Low down on a hand trolley, 62 mm above the floor, the front and rear legs on each side have to be tied together. Both legs are vertical 28 mm tubes at this height, with their axes 610 mm apart. A 3 mm sheet strut is welded to the outside of one of these ties, 125 mm behind the front leg. The worst load is a person's boot, 1000 N in the middle. It stands in water and dirt, and we build 300 a year.

A straight tube does this with no forming at all. Between the legs 582 mm are free, so the boot bends it with 1000 × 582 / 4 = 146 N m, even if the welded ends are counted as hinges. In a 28 × 1.5 mm tube that is 185 MPa, just under the 210 or so at which 304 yields. A 25 mm tube of the same wall would see 237 MPa and stay bent.

The tube is sawn to 600 mm, 5 mm short of each leg's axis, and a 28.25 mm hole saw cuts a saddle into both ends in the jig. The saddles set the distance between the legs and give the TIG weld a close joint all round. Stainless 304 stands the wet floor bare.

The model, in build123d:

```python
"""Rail."""

from collections import namedtuple
from functools import cache
from build123d import *

HALF_W, WHEELBASE = 150, 610
TUBE_D = 28
CROSS_D = 25
TUBE_WALL = 1.5
UP = (0, 0, 1)
HANGING = (Align.CENTER, Align.CENTER, Align.MAX)
Bore = namedtuple("Bore", "at along d depth flat ream sink tap tap_depth pitch", defaults=(False, False, 0, 0, 0, 0))


def mouth(hole, sunk=0):
    """Where a screw or fitting seats in a hole, with z pointing out of it."""
    return Location(Plane(hole.at, z_dir=-Vector(hole.along))) * Pos(0, 0, -sunk)


def drill(*holes):
    for hole in holes:
        with Locations(mouth(hole)):
            Cylinder(hole.d / 2, hole.depth, align=HANGING, mode=Mode.SUBTRACT)
            if hole.tap:
                Cylinder(hole.tap / 2, hole.tap_depth, align=HANGING, mode=Mode.SUBTRACT)
            if hole.sink:
                Cone(hole.d / 2, hole.sink / 2, (hole.sink - hole.d) / 2, align=HANGING, mode=Mode.SUBTRACT)
            if not hole.flat:
                with Locations((0, 0, -hole.depth)):
                    Cone(0, hole.d / 2, 0.3 * hole.d, align=HANGING, mode=Mode.SUBTRACT)


def ring(d, bore):
    return Face(Wire.make_circle(d / 2), [Wire.make_circle(bore / 2)])


NOTCH_D = TUBE_D + 0.25  # hole saw
NOTCH_EAR = {TUBE_D: 5, CROSS_D: 7}  # a notched tube is sawn this far short of the other tube's axis


def notch(at, along, run=40, past=40):
    """A saddle for the tube that passes through at."""
    return Bore(tuple(Vector(at) + Vector(along) * run), tuple(-Vector(along)), NOTCH_D, run + past)


RAIL_NOTCHES, TOP_NOTCHES = ([notch((way * span / 2, 0, 0), UP, 15, 15) for way in (1, -1)] for span in (WHEELBASE, 2 * HALF_W))


def notched_tube(d, span, notches):
    with BuildPart() as tube:
        extrude(Plane.YZ * ring(d, d - 2 * TUBE_WALL), span / 2 - NOTCH_EAR[d], both=True)
        drill(*notches)
    return tube.part


@cache
def make_rail():
    return notched_tube(TUBE_D, WHEELBASE, RAIL_NOTCHES)


result = make_rail()
```
